Each front wing of a small aircraft holds two fan ducts, one behind the other, and a rib midway between them ties the top skin to the bottom one. Seen from the front, with x from the centreline and z from the ground, the skins' insides lie at z 645 and 916 at x 810, at 703 and 924 at x 1,090, at 772 and 929 at x 1,530, and at 799 and 900 at x 1,700. Seam tapes cover the skins inboard of x 795 and outboard of about x 1,735. The two duct intakes can pull the top skin up with 1.5 kN each, of which half may come this way. Nothing needs to pass through. Left and right wings mirror each other, and we'd like one part number for both: 60 a year.

The load is 1.5 kN and the job is mostly to hold two skins at their distance, so I use 1.21 mm 5052-H32, cut on the laser and folded. Six tabs on each edge, 22 mm long and roughly 50 mm wide or more, are bonded to the skins. 1,500 N over six of them is about 0.23 MPa, little for an epoxy if it were spread evenly. But the pull comes in at the bends and peels the tabs: over 300 mm of width it is 5 N/mm, too much to trust to a plain epoxy. So each of the twelve also gets two 3.2 mm blind rivets through skin and tab, 7 mm from the web. Each rivet then bears 125 N, or about 190 N with the tab's prying, and holds 500 N or more.

The program shows the rivets' 3.3 mm holes, but the laser leaves them out. They are drilled from outside, through skin and tab together, with the skins laid on dry; then the skins are glued and riveted. I ask the skins' designer to call for these twelve holes in each skin, and to have none made before that fit, since the left rib's tabs point the other way.

The rib starts at x 810 and stops short of the tip, so that it stands clear of both tapes. All tabs fold the same way, and their angles suit the skin on either side of the rib. Turned about, the same piece therefore fits the other wing, with its tabs pointing the other way. Four round holes, 150, 140, 120 and 90 mm, follow the taper. They save about 0.16 kg a rib and leave over 20 mm of web at the edges.

CAD program (CadQuery, mm):

```python
"""Front wing rib, lying flat as seen from the front: x runs from the centreline and y up from the ground. The tabs point down, which is to the rear."""

import math
import cadquery as cq


def sin(a):
    return math.sin(math.radians(a))


def cos(a):
    return math.cos(math.radians(a))


BOTH = (-1, 1)  # left and right, front and rear, lower and upper
BOND = 0.08
OUTER_ROW, INNER_ROW = (1210, 1950), (1305, 1100)  # x and y of a duct's outlet
WAIST_Z = 840  # upper and lower skins meet here
NOSE_Y, TAIL_Y, END_R = -2770, 2820, 10
HULL = [  # y, keel z, belly half width, wing root depth, edge x, edge y; then wing crown, cabin half width and roof z
    (-2755, 770, 130, 35, 190, -2750, 30, 130, 895),
    (-2660, 660, 330, 70, 480, -2640, 50, 300, 965),
    (-2500, 545, 580, 120, 860, -2520, 55, 450, 1015),
    (-2300, 440, 635, 165, 1290, -2450, 70, 540, 1075),
    (-2100, 360, 655, 195, 1610, -2350, 90, 580, 1175),
    (-1850, 300, 675, 200, 1750, -2010, 105, 610, 1325),
    (-1520, 268, 695, 195, 1770, -1500, 110, 660, 1590),
    (-1200, 256, 715, 195, 1765, -980, 110, 700, 1710),
    (-930, 254, 735, 195, 1610, -610, 105, 720, 1740),
    (-690, 254, 755, 195, 1250, -470, 90, 740, 1750),
    (-450, 254, 770, 195, 970, -330, 90, 760, 1750),
    (-150, 254, 770, 195, 820, -150, 90, 760, 1750),
    (300, 254, 755, 195, 805, 300, 90, 760, 1750),
    (590, 254, 735, 195, 850, 580, 90, 760, 1750),
    (790, 254, 715, 195, 1160, 640, 85, 735, 1725),
    (990, 256, 700, 195, 1600, 610, 100, 715, 1685),
    (1220, 260, 675, 195, 1780, 950, 110, 690, 1615),
    (1500, 276, 625, 195, 1760, 1550, 110, 650, 1490),
    (1800, 316, 555, 195, 1675, 2070, 105, 595, 1340),
    (2070, 405, 490, 185, 1500, 2450, 90, 530, 1210),
    (2320, 520, 420, 150, 1000, 2490, 65, 440, 1090),
    (2580, 660, 300, 90, 520, 2600, 50, 310, 985),
    (2795, 775, 130, 35, 190, 2790, 30, 130, 895),
]
LAST = len(HULL) + 1  # u counts stations along a line, from 0 at the nose
WAIST, RIDGE = 42, 84  # lines run from nose to tail, numbered up the right side from 0 at the keel
GIRTH = (0, 15, 29, 40, 49, 59, 71, 81, 90, 99, 109, 121, 131, 140, 151, 165, 180)  # where the control points lie on the round nose and tail
ROUND_FROM, ROUND_OVER = 2250, 450  # the wing roots fade into nose and tail
FLANK_Y, FLANK_RUN = 1000, 320  # between the wings the roots fade into the cabin's side
RIB_T = 1.21
TAB_L = 22
RIB_TABS = (*range(27, 39, 2), *range(46, 58, 2))
BAY_Y = (INNER_ROW[1] + OUTER_ROW[1]) / 2
RIB_X = 810
RIB_HOLES = [(950, 800, 150), (1150, 820, 140), (1340, 840, 120), (1510, 855, 90)]  # x, z, diameter
RIVET_HOLE_D, RIVET_OFF = 3.3, 7  # for 3.2 mm blind rivets, so far from the web


def other_side(p):
    return cq.Vector(-p.x, p.y, p.z)


def oval(y, keel, edge_x, edge_y, roof):
    """Control points of half a round section, from keel to roof."""
    slim = min(WAIST_Z - keel, roof - WAIST_Z)
    depth = lambda a: slim + abs(cos(a)) ** 0.5 * ((WAIST_Z - keel if a < 90 else roof - WAIST_Z) - slim)
    return [cq.Vector(edge_x * sin(a), y + (edge_y - y) * sin(a) ** 2, WAIST_Z - cos(a) * depth(a)) for a in GIRTH]


def station(y, keel, belly, under, edge_x, edge_y, crown, cabin, roof):
    """Control points of half a section: belly, wing underside, edge, wing top, cabin."""
    low, high, root, sill = WAIST_Z - under, WAIST_Z + 0.4 * crown, 1.03 * belly, 1.02 * cabin
    flank = max(0, 1 - (edge_x - sill) / FLANK_RUN) if abs(y) < FLANK_Y else 0
    wing = lambda x, f, z: cq.Vector(x + (edge_x - x) * f, y + (edge_y - y) * f, z)
    points = [
        *(cq.Vector(f * belly, y, keel + g * (low - keel)) for f, g in ((0, 0), (0.42, 0.04), (0.82, 0.17), (0.98, 0.58))),
        *(wing(root, f, low + g * under) for f, g in ((0, 0), (0.33, 0.27), (0.8, 0.7), (1, 0.8), (1, 1), (1, 1.2))),
        wing(sill, 0.88, WAIST_Z + crown), wing(sill, 0.35, WAIST_Z + 0.8 * crown * (1 + flank)), wing(sill, 0, high + 1.9 * crown * flank),
        *(cq.Vector(f * cabin, y, high + g * (roof - high)) for f, g in ((0.97, 0.4), (0.86, 0.92), (0.42, 1), (0, 1))),
    ]
    fade = min(max((abs(y) - ROUND_FROM) / ROUND_OVER, 0), 1)
    return [p * (1 - fade) + q * fade for p, q in zip(points, oval(y, keel, edge_x, edge_y, roof))]


def spline_point(poles, u):
    """At u on a cubic B-spline that starts and ends on its outer poles, with knots 1 apart."""
    spans = len(poles) - 3
    knots = [0, 0, 0, *range(spans + 1), spans, spans, spans]
    k = min(math.floor(u), spans - 1)
    points = poles[k : k + 4]
    for r in (1, 2, 3):
        for i in range(3, r - 1, -1):
            f = (u - knots[k + i]) / (knots[k + i + 4 - r] - knots[k + i])
            points[i] = points[i - 1] * (1 - f) + points[i] * f
    return points[3].toTuple()


def hull_lines():
    """Control points of each line, taken round the stations."""
    def girth(points):
        poles = [*map(other_side, points[:0:-1]), *points]
        spans = len(poles) - 3
        return [spline_point(poles, spans * (1 + k / WAIST) / 2) for k in range(WAIST + 1)]

    end = lambda y: oval(y, WAIST_Z - END_R, END_R, y, WAIST_Z + END_R)
    rows = [girth(s[:9]) + girth(s[:7:-1])[-2::-1] for s in (end(NOSE_Y), *(station(*row) for row in HULL), end(TAIL_Y))]
    beyond = lambda p, q: tuple(2 * a - b for a, b in zip(p, q))
    return [[beyond(*line[:2]), *line, beyond(line[-1], line[-2])] for line in zip(*rows)]


HULL_LINES = hull_lines()


def line_coordinate(j, u, axis):
    """Of line j at u: a cubic B-spline. Lines under 0 or over RIDGE lie on the left."""
    if not 0 <= j <= RIDGE:
        return line_coordinate(-j if j < 0 else 2 * RIDGE - j, u, axis) * (1 if axis else -1)
    k = min(max(math.floor(u), 0), LAST - 1)
    t = u - k
    weights = ((1 - t) ** 3, 3 * t**3 - 6 * t * t + 4, 3 * t * (1 + t - t * t) + 1, t**3)
    return sum(w * pole[axis] for w, pole in zip(weights, HULL_LINES[j][k : k + 4])) / 6


def batten(j, u):
    return cq.Vector(*(line_coordinate(j, u, axis) for axis in range(3)))


def hull_point(j, u, out=0.0):
    """A point on a line or midway between two, so far outside the hull."""
    if j % 1:
        return (hull_point(math.floor(j), u, out) + hull_point(math.ceil(j), u, out)) * 0.5
    j = int(j)
    if not out:
        return batten(j, u)
    return batten(j, u) + (batten(j, u + 0.001) - batten(j, u - 0.001)).cross(batten(j + 1, u) - batten(j - 1, u)).normalized() * out


def u_at(y, j=0):
    low, high = 0.0, float(LAST)
    for _ in range(20):
        u = (low + high) / 2
        low, high = (u, high) if sum(line_coordinate(k, u, 1) for k in (math.floor(j), math.ceil(j))) < 2 * y else (low, u)
    return high if y > TAIL_Y else low


def hull_section(y, t, first, last, out=-BOND):
    """Corners (x, z) of a plate, t thick, that fits the hull's right side at y between two lines."""
    def corner(j):
        u = u_at(y, j)
        narrow_side = math.copysign(t / 2, (hull_point(j, u, 1.0) - hull_point(j, u)).y)
        p = hull_point(j, u_at(y + narrow_side, j), out)
        return p.x, p.z

    return [corner(k / 2) for k in range(2 * first, 2 * last + 1)]


def read_off(line, a):
    """Where a line of (a, b) corners, or its nearest end drawn on, has that a."""
    (a0, b0), (a1, b1) = min(zip(line, line[1:]), key=lambda pair: abs(2 * a - pair[0][0] - pair[1][0]) - abs(pair[1][0] - pair[0][0]))
    return b0 + (b1 - b0) * (a - a0) / (a1 - a0)


def bend_radius(t):
    return math.ceil(1.25 * t)


def bonding_tab(y, t, j):
    """The tab between lines j and j + 1 of a plate that stands at y, bent to lie on the skin either way round. It is dressed to the panel, and paste adhesive fills what is left.

    Gives its plane, where its level stretch starts and its middle line turns down, how far it leans out, and its length along the edge.
    """
    a, _, b = (cq.Vector(*p) for p in hull_section(y, 0, j, j + 1))
    run, width = (b - a).normalized(), math.floor((b - a).Length)
    plane = cq.Plane(origin=(a + b) * 0.5, xDir=cq.Vector(run.y, -run.x, 0), normal=run * -1)

    def room(off):
        skins = [hull_section(y + way * off, 0, j - 2, j + 3) for way in BOTH]
        sections = [[plane.toLocalCoords(cq.Vector(*p)) for p in skin] for skin in skins]
        return min(read_off([(-p.z, p.x) for p in section], k * width / 4) for section in sections for k in range(-2, 3))

    rooms = {off: room(off) for off in (t, TAB_L / 2, TAB_L + t)}
    slope = (rooms[TAB_L + t] - rooms[t]) / TAB_L
    knee = min(u - slope * off for off, u in rooms.items()) - t / 2 * math.hypot(1, slope)
    root = knee - (bend_radius(t) + t / 2) * (math.hypot(1, slope) - slope) - t
    return plane, root, knee, slope, width


def leaf(plane, root, knee, slope, length, t):
    """The bent tab with its two rivet holes, square to it. They are drilled together with the skin, not cut by the laser."""
    r = bend_radius(t)
    bend = root + t
    across, up = 1 / math.hypot(1, slope), slope / math.hypot(1, slope)  # square to the bent part
    tip_u, tip_v = knee + slope * TAB_L, t / 2 - TAB_L
    strip = (
        cq.Workplane(plane)
        .moveTo(root, 0)
        .lineTo(root, t)
        .lineTo(bend, t)
        .tangentArcPoint((bend + (r + t) * across, -r + (r + t) * up), relative=False)
        .lineTo(tip_u + t / 2 * across, tip_v + t / 2 * up)
        .lineTo(tip_u - t / 2 * across, tip_v - t / 2 * up)
        .lineTo(bend + r * across, -r + r * up)
        .tangentArcPoint((bend, 0), relative=False)
        .close()
        .extrude(length / 2, both=True)
    )
    at = plane.toWorldCoords((knee + slope * (t / 2 + RIVET_OFF), -RIVET_OFF, 0))
    way = plane.xDir * across + plane.yDir * up
    rivets = (
        cq.Workplane(cq.Plane(origin=at, xDir=plane.zDir, normal=way))
        .pushPoints([(side * length / 4, 0) for side in BOTH])
        .circle(RIVET_HOLE_D / 2)
        .extrude(2 * t, both=True)
    )
    return strip.cut(rivets)


def wing_rib(end):
    """Its nose is cut back from the waist tape. The left one is the right one turned about."""
    lower, upper = (hull_section(end * BAY_Y, RIB_T, *sorted((WAIST + 3 * way, WAIST + 22 * way))) for way in BOTH)
    tabs = [bonding_tab(end * BAY_Y, RIB_T, j) for j in RIB_TABS]

    web = cq.Workplane("XY").polyline(lower + upper).close()
    for x, z, d in RIB_HOLES:
        web = web.moveTo(x, z).circle(d / 2)
    web = web.extrude(RIB_T)
    web = web.cut(cq.Workplane("XY").rect(2 * RIB_X, 4000).extrude(2 * RIB_T, both=True))
    for plane, root, _, _, length in tabs:
        relief = (
            cq.Workplane(cq.Plane(origin=plane.origin, xDir=plane.xDir, normal=(0, 0, 1)))
            .moveTo((root + TAB_L / 2) / 2, 0)
            .rect(TAB_L / 2 - root, length + 2 * RIB_T)
            .extrude(2 * RIB_T, both=True)
        )
        web = web.cut(relief)

    # offcuts between the reliefs fall away
    rib = cq.Workplane(obj=max(web.solids().vals(), key=lambda solid: solid.Volume()))
    for tab in tabs:
        rib = rib.union(leaf(*tab, RIB_T))
    return rib


result = wing_rib(-1)
```
